This part encloses the cells of a car battery module and holds them together as they swell.

- Inside: a cell stack with foam pads, needing 220 mm of width and 103 mm of height.
- Ends: two cast aluminium end plates, their 2.5 mm rims 543 mm apart, to be joined permanently all round.
- Below: gap filler on a cooled floor, so the underside must be flat. About 160 W leaves this way.
- Resin is injected from below under eight cell groups at 27.3 mm pitch, over 480 mm of the length. Air must escape in the middle and near both ends.
- Sideways pressure from the cells: 0.1 MPa on both long walls.
- Bay: 235 mm wide, 112 mm high; the walls may bow within it.
- Low mass matters. 500,000 a year.

The cells push sideways for the module's whole life, so I want no lengthwise joint. A closed extruded tube in 6063-T6 gives that, conducts heat to the floor and welds to the aluminium end plates.

The section is 225 x 108 mm with an even 2.5 mm wall, as thick as the plates' rims at the weld. Taken as hinged at its corners, the 103 mm wall sees 0.75 x 0.1 x 103² / 2.5² = 127 MPa, below the alloy's yield. Corner radii of 4 mm outside and 1.5 mm inside keep the wall even round the bend.

The tube is sawn, then milled square to 543 mm so that the weld gap stays closed. Forty holes are drilled in the floor, five under each group: two of 6 mm at 120 mm either side of the middle for filling, and three of 3 mm, at the middle and 235 mm either side, as vents.

CAD program (CadQuery, mm):

```python
"""Shell."""

import cadquery as cq

LENGTH, WIDTH, HEIGHT, CORNER = 590, 225, 108, 4
REACH, FLANGE = 21, 2.5  # lugs and bosses beyond an end plate's face; the rim that is welded to the shell
SHELL_WALL = 2.5
RESIN_ROWS = {-235: 3, -120: 6, 0: 3, 120: 6, 235: 3}  # x and diameter of the vent and fill holes in the floor
FACE = LENGTH / 2 - REACH
SHELL_END, INNER_R = FACE - FLANGE, CORNER - SHELL_WALL
INNER_Y, ROOF = WIDTH / 2 - SHELL_WALL, HEIGHT - SHELL_WALL
SERIES = 8
PARALLEL = 3
CELL_T = 8.6
TAPE_T = 0.1
CELL_PITCH = CELL_T + TAPE_T
FOAM_GAP = 1.3
GROUP = PARALLEL * CELL_PITCH - TAPE_T + FOAM_GAP
GROUP_Y = [(g - (SERIES - 1) / 2) * GROUP for g in range(SERIES)]

section = cq.Workplane("YZ", origin=(0, 0, HEIGHT / 2))
bore = section.rect(2 * INNER_Y, ROOF - SHELL_WALL).extrude(SHELL_END, both=True).edges("|X").fillet(INNER_R)
shell = section.rect(WIDTH, HEIGHT).extrude(SHELL_END, both=True).edges("|X").fillet(CORNER).cut(bore)

for x, d in RESIN_ROWS.items():
    holes = cq.Workplane("XY").pushPoints([(x, y) for y in GROUP_Y]).circle(d / 2).extrude(SHELL_WALL)
    shell = shell.cut(holes)

result = shell
```
